A refrigerator coil needs its fins. Four copper hairpins run through them, eight legs in all. From the coil's centre, the legs' axes lie 20 in front and 20 behind, at 20 and 60 above and below. The tubes go in loose and are then expanded to 9.525 mm.

A fan blows chamber air through from front to back. The coil must take 550 W from air that is on average 12 K warmer than the fins. Frost builds up while it runs and melts off into a pan when it rests, so the gaps must not clog quickly.

A temperature probe with a 6 mm sheath, 40 long, is pushed in at the centre from one end and has to stay there.

Room: 170 high, 100 deep over the pan, and 280 along the tubes. One coil per refrigerator, 2,000 refrigerators a year.

Heat sets the area. With about 25 W/m² K from moving air and 12 K, 550 W needs some 1.8 m². A fin of 80 x 160, less its holes, has 0.0244 m² on both sides, so 75 fins give 1.83 m². This is an estimate to confirm on test.

At 3.5 pitch the pack is 259 long, within the 280, and the 3.3 gaps leave room for frost. A closer pitch would give more area but clog sooner. The height of 160 leaves 10 of the 170 free.

The fins are stamped from 0.2 mm aluminium 3003-H14, which is soft enough to draw collars. The collars carry heat from the tube. Their 9.475 bore is 0.05 under the expanded tube's size, so the tube sits tight.

The probe's hole at the centre is 5.95, also 0.05 under size. The fins grip the sheath, and no clip is needed.

The model, in FreeCAD:

```python
"""Fin pack. X points to the front, Y up and Z along the tubes.
The origin is the middle of the first fin's outer face, half the pack's length from the coil's centre."""

import FreeCAD as App
import Part
from FreeCAD import Vector

TUBE_PITCH = 40
ROWS = 4
FIN, FIN_PITCH, FINS = 0.2, 3.5, 75
PACK = (FINS - 1) * FIN_PITCH + FIN
TUBE = 9.525
FIN_HOLE = TUBE - 0.05
PROBE_HOLE = 5.95
TUBE_HOLES = [(x * TUBE_PITCH / 2, (k - (ROWS - 1) / 2) * TUBE_PITCH) for x in (-1, 1) for k in range(ROWS)]

fin = Part.makeBox(2 * TUBE_PITCH, ROWS * TUBE_PITCH, FIN, Vector(-TUBE_PITCH, -ROWS * TUBE_PITCH / 2, 0))
fin = fin.cut(Part.makeCylinder(PROBE_HOLE / 2, FIN)).Solids[0]
fins = [fin.translated(Vector(0, 0, k * FIN_PITCH)) for k in range(FINS)]

collars = [Part.makeCylinder(FIN_HOLE / 2 + FIN, PACK, Vector(x, y, 0)) for x, y in TUBE_HOLES]
holes = [Part.makeCylinder(FIN_HOLE / 2, PACK, Vector(x, y, 0)) for x, y in TUBE_HOLES]

pack = fins[0].multiFuse(fins[1:] + collars).removeSplitter()
pack = pack.cut(holes)

result = pack
Part.show(result)
```
